Design the open-topped box that carries the battery on a glass lifter's turning frame. Datum is the middle of its floor, with x outward from the frame taken as negative.

The battery is 181 x 167 x 77 mm, 5.4 kg, lying flat with its centre at y = 21. A strap holds it on two M5 studs at x = 0, y = -78.5 and 120.5. The box stands on two bars with M6 threads at x = 30.5 and -74.5, y = ±124. Room in plan is 200 x 310 mm. The lid lies 98.5 mm above the underside, and its M4 screws come down at x = ±76, y = ±138.

Openings: 12.3 mm for a fuse in the outer wall at y = -96, 30 mm up; 12.3 mm for a charge socket in the -y end at x = -20, 40 mm up; 14 mm for a grommet in the frame-side wall at y = -90, 20 mm up. The battery may gas. Rain falls from above, and the box also gets stood on edge. 300 a year.

At 300 a year a folded box needs no tooling of its own, so it is laser-cut and bent from 1.52 mm DC01, which folds cleanly.

It is 189 x 300 mm outside. That leaves 2.5 mm each side of the battery for padding, and 86 mm beyond its -y end for the fuse, socket and wiring.

The end walls turn inward at the top as 9 mm lips, which stiffen the rim. At the corners they widen to 20 mm ears with 5.4 mm holes for M4 clinch nuts, since the sheet is too thin to tap. The long walls stop 0.8 mm lower, so the lid rests on the lips alone. The lips are bent first, then the long walls, then the ends.

Three 36 x 4 mm slots in the floor let gas out where rain doesn't fall. They lie at x = -40, to one side of the strap. At x = 0 the one at y = -78 would run into the strap stud's hole at y = -78.5 and leave sheet round less than a third of it, all on one side. A pressed stud can't hold there, and the battery could come loose. At x = -40 there is 19.5 mm of sheet between slot and hole.

The part in CadQuery (millimetres):

```python
"""Battery tray."""

import cadquery as cq

SHEET = 1.52
CLEAR = {3: 3.2, 4: 4.5, 5: 5.5, 6: 6.6, 8: 9}
CLINCH_HOLE = {3: 4.2, 4: 5.4}
TUBE = 50
CORNER_X = 135
GROMMET_HOLE = 14
LEAD_Y = 90
LEAD_Z = 84
CARRIER_Y = 124
CARRIER_HOLES = (75, 180)
BOX_X, BOX_Y, BOX_AT = 189, 300, 265.5
BATTERY_Z = 64
BATTERY_H = 98.5
LIP_W = 9
EAR_W = 20
EAR_L = 36
LID_SCREW_X = 76
LID_SCREW_IN = 12
WALL_DROP = 0.8
CORNER_GAP = 0.2
VENT_L, VENT_W, VENT_PITCH, BATTERY_VENTS_AT = 36, 4, 12, (-40, -90)  # in the floor only, which never faces the rain, and clear of the strap's stud
LID_SCREWS = [(i * LID_SCREW_X, j * (BOX_Y / 2 - LID_SCREW_IN)) for i in (-1, 1) for j in (-1, 1)]
BATTERY_BOLTS = [(BOX_AT - CORNER_X - TUBE / 2 - x, j * CARRIER_Y) for x in CARRIER_HOLES for j in (-1, 1)]
FUSE_HOLE = 12.3
BATTERY = (181, 167, 77)
BATTERY_Y = 21
STRAP_SCREW = 14
STRAP_HALF = BATTERY[1] / 2 + 0.5 + SHEET
MAIN_FUSE_AT, CHARGE_AT = (-96, 30), (-20, 40)  # along and up the outer wall; along and up the end wall


def folded(width, length, height):
    """A sheet bent up along both sides, running along Y."""
    outer = (
        cq.Workplane("XY")
        .box(width, length, height, centered=(True, True, False))
        .edges("|Y and <Z")
        .fillet(2 * SHEET)
    )
    inner = (
        cq.Workplane("XY", origin=(0, 0, SHEET))
        .box(width - 2 * SHEET, length, height, centered=(True, True, False))
        .edges("|Y and <Z")
        .fillet(SHEET)
    )
    return outer.cut(inner)


def tray(height):
    """Floor, four walls, and a lip on each end wall with two ears for the lid's screws."""
    x, y, bend = (BOX_X - SHEET) / 2, BOX_Y / 2, 2 * SHEET
    top, relief, inside = height - WALL_DROP, bend + 1, BOX_X / 2 - SHEET - CORNER_GAP
    side_walls = (
        cq.Workplane("XY", origin=(0, 0, relief))
        .rarray(2 * x, 1, 2, 1)
        .rect(SHEET, BOX_Y)
        .extrude(top - relief)
    )
    end_wall = (
        cq.Workplane("YZ")
        .moveTo(y, relief)
        .lineTo(y, height - bend)
        .tangentArcPoint((y - bend, height), relative=False)
        .lineTo(y - EAR_W, height)
        .lineTo(y - EAR_W, height - SHEET)
        .lineTo(y - bend, height - SHEET)
        .tangentArcPoint((y - SHEET, height - bend), relative=False)
        .lineTo(y - SHEET, relief)
        .close()
        .extrude(inside, both=True)
    )
    between_ears = cq.Workplane("XY", origin=(0, 0, height - bend)).box(
        2 * (inside - EAR_L), BOX_Y - 2 * LIP_W, bend, centered=(True, True, False)
    )
    screw_holes = (
        cq.Workplane("XY", origin=(0, 0, height))
        .pushPoints(LID_SCREWS)
        .circle(CLINCH_HOLE[4] / 2)
        .extrude(-bend)
    )
    return (
        folded(BOX_X, BOX_Y - 2 * bend, top)
        .union(folded(BOX_Y, BOX_X - 2 * bend, relief).rotate((0, 0, 0), (0, 0, 1), 90))
        .union(side_walls)
        .union(end_wall)
        .union(end_wall.mirror("XZ"))
        .cut(between_ears)
        .cut(screw_holes)
    )


STRAP_SCREWS = [(0, BATTERY_Y + side * (STRAP_HALF + STRAP_SCREW)) for side in (-1, 1)]

bolt_holes = cq.Workplane("XY").pushPoints(BATTERY_BOLTS).circle(CLEAR[6] / 2).extrude(SHEET)
strap_holes = cq.Workplane("XY").pushPoints(STRAP_SCREWS).circle(5 / 2).extrude(SHEET)
# lets the battery's gas out
vents = (
    cq.Workplane("XY")
    .center(*BATTERY_VENTS_AT)
    .rarray(1, VENT_PITCH, 1, 3)
    .slot2D(VENT_L, VENT_W)
    .extrude(SHEET)
)
charge_hole = cq.Workplane("XZ").center(*CHARGE_AT).circle(FUSE_HOLE / 2).extrude(BOX_Y)
lead_hole = cq.Workplane("YZ").center(-LEAD_Y, LEAD_Z - BATTERY_Z).circle(GROMMET_HOLE / 2).extrude(BOX_X)
main_fuse_hole = cq.Workplane("YZ").center(*MAIN_FUSE_AT).circle(FUSE_HOLE / 2).extrude(-BOX_X)

result = (
    tray(BATTERY_H)
    .cut(bolt_holes)
    .cut(strap_holes)
    .cut(vents)
    .cut(charge_hole)
    .cut(lead_hole)
    .cut(main_fuse_hole)
)
```
